When the wearer of an artificial leg rolls over the foot, a cushion ahead of the ankle must stop the shin softly.
- Distances run forward from the ankle axis, along the pocket's floor.
- The pocket runs from 8 to 46 mm and is 47 mm wide, with front corners of radius 20 mm. Its floor begins at 13 mm, and behind that a steel yoke reaches forward to 10 mm.
- In standing, the shin's flat underside is parallel to the floor and 14.9 mm above it.
- From there the shin turns 7° forward, and must then be held with 100 N m.
- The cushion must touch in standing, without rattle.
- A rubber heel cushion, 39 mm behind the axis, is squeezed by 1 mm in standing and presses the shin forward.
- The cushion ahead of the ankle is glued to the pocket's floor, and is replaced by a fitter. 120 are needed a year.

A block of constant thickness can be cut from rubber sheet, so the shape is only an outline: natural rubber, 80 Shore A, 15 mm thick. That is 0.1 mm more than the gap. Sheet can be thinner than ordered by more than that, but the heel cushion then turns the shin forward until it touches: its 1 mm of squeeze makes up 1 × 30 / 39 = 0.8 mm here. Sheet that measures under 14.5 mm is not to be used.

It covers 19 to 43 mm ahead of the axis and is 41 mm wide. The front corners have a radius of 17 mm, which follows the pocket and leaves 3 mm in front and at the sides. Rubber does not shrink in volume, so it needs that room to bulge. The rear edge is straight and stays clear of the yoke.

The area is about 860 mm², centred 30 mm from the axis. Holding 100 N m takes 3.3 kN, or 3.9 MPa. Turning 7° squeezes the middle by 3.7 mm, a quarter of its height. Sheet of 14.5 mm is squeezed by only 3.7 − 0.4 = 3.3 mm, and holds over a tenth less. Whether this hardness gives just that force is to be tested, and whether the thinnest sheet still holds 100 N m.

CAD program (FreeCAD, mm):

```python
"""Instep bumper. 80 Shore A; the shin's underside meets it squarely in standing, and 100 N m should squeeze it by a quarter.
x points to the back, so distances forward of the ankle axis are negative; z = 0 is the pocket's floor."""

import FreeCAD as App
import Part
from FreeCAD import Vector

INSTEP_FROM, INSTEP_TO, INSTEP_WIDTH, INSTEP_R = 19, 43, 41, 17
INSTEP_HEIGHT = 15


def instep_outline(back=INSTEP_FROM, back_r=2, room=0):
    """Round in front like the instep, and straight behind; x is measured from the ankle axis."""
    front_r = INSTEP_R + room
    front_x = -(INSTEP_TO + room) + front_r
    back_x = -back - back_r
    side = INSTEP_WIDTH / 2 + room
    up = Vector(0, 0, 1)
    arcs = [
        Part.makeCircle(back_r, Vector(back_x, side - back_r, 0), up, 0, 90),
        Part.makeCircle(front_r, Vector(front_x, side - front_r, 0), up, 90, 180),
        Part.makeCircle(front_r, Vector(front_x, -side + front_r, 0), up, 180, 270),
        Part.makeCircle(back_r, Vector(back_x, -side + back_r, 0), up, 270, 360),
    ]
    edges = []
    for i, arc in enumerate(arcs):
        edges.append(Part.makeLine(arcs[i - 1].Vertexes[-1].Point, arc.Vertexes[0].Point))
        edges.append(arc)
    return Part.Face(Part.Wire(edges))


bumper = instep_outline().extrude(Vector(0, 0, INSTEP_HEIGHT))

result = bumper
Part.show(result)
```
